A drone's spray boom is carried by short crossbars between its front and rear legs, two bars a side, one 24 mm above the other along the legs. Design the bar; all four are the same, so 800 a year.

From the bar's middle, the leg axes are at ±55 mm and square to it. Legs are 18 mm tubes, filled solid at this height. An M4 × 25 screw passes through each leg along the bar's axis, its head bearing 64 mm from the middle. The boom's root block is 24 mm wide, sits at the middle, has a 10.1 mm bore and is locked by an M4 set screw.

The boom weighs about 7 N, acting 0.6 m out. Count it three times for a hard landing and ignore the stays. It is splashed with mud and pesticide.

The landing moment is 3 × 7 N × 0.6 m = 12.6 N m. Two bars 24 mm apart take it as a couple, so each sees 525 N in the middle. Between the legs that bends the bar with about 10.5 N m, or 107 MPa in a solid 10 mm rod of 6061-T6. The rod fits the block's bore as it comes, so it is only sawn, milled and tapped at the ends, and anodised.

Each end is coped to the leg's 18 mm round. The saddle spreads the clamping force on the tube and stops the bar from turning while its screw is tightened. Over the saddles' tips the bar is 95 mm long.

The ends are tapped M4, 9 mm deep, with the drill going 2.1 mm further. The screw reaches 7 mm into the bar, so it clamps before it bottoms.

CAD program (CadQuery, mm):

```python
"""Rung."""

import cadquery as cq

PITCH = {3: 0.5, 4: 0.7, 5: 0.8}  # ISO coarse threads
TUBE_D = 18
LEG_X = 55
RUNG_D = 10


def tap(side, d, depth):
    """A blind thread, drilled three pitches deeper."""
    start = cq.Workplane("YZ", origin=(side * LEG_X, 0, 0))
    reach = TUBE_D / 2 + depth  # from the leg's axis
    thread = start.circle(d / 2).extrude(-side * reach)
    core = start.circle((d - PITCH[d]) / 2).extrude(-side * (reach + 3 * PITCH[d]))
    return thread.union(core)


RUNG_THREAD = 9

legs = (
    cq.Workplane("XY")
    .pushPoints([(LEG_X, 0), (-LEG_X, 0)])
    .circle(TUBE_D / 2)
    .extrude(RUNG_D, both=True)
)

rung = (
    cq.Workplane("YZ")
    .circle(RUNG_D / 2)
    .extrude(LEG_X, both=True)
    .cut(legs)  # coped to the leg
)
for side in (1, -1):
    rung = rung.cut(tap(side, 4, RUNG_THREAD))

result = rung
```
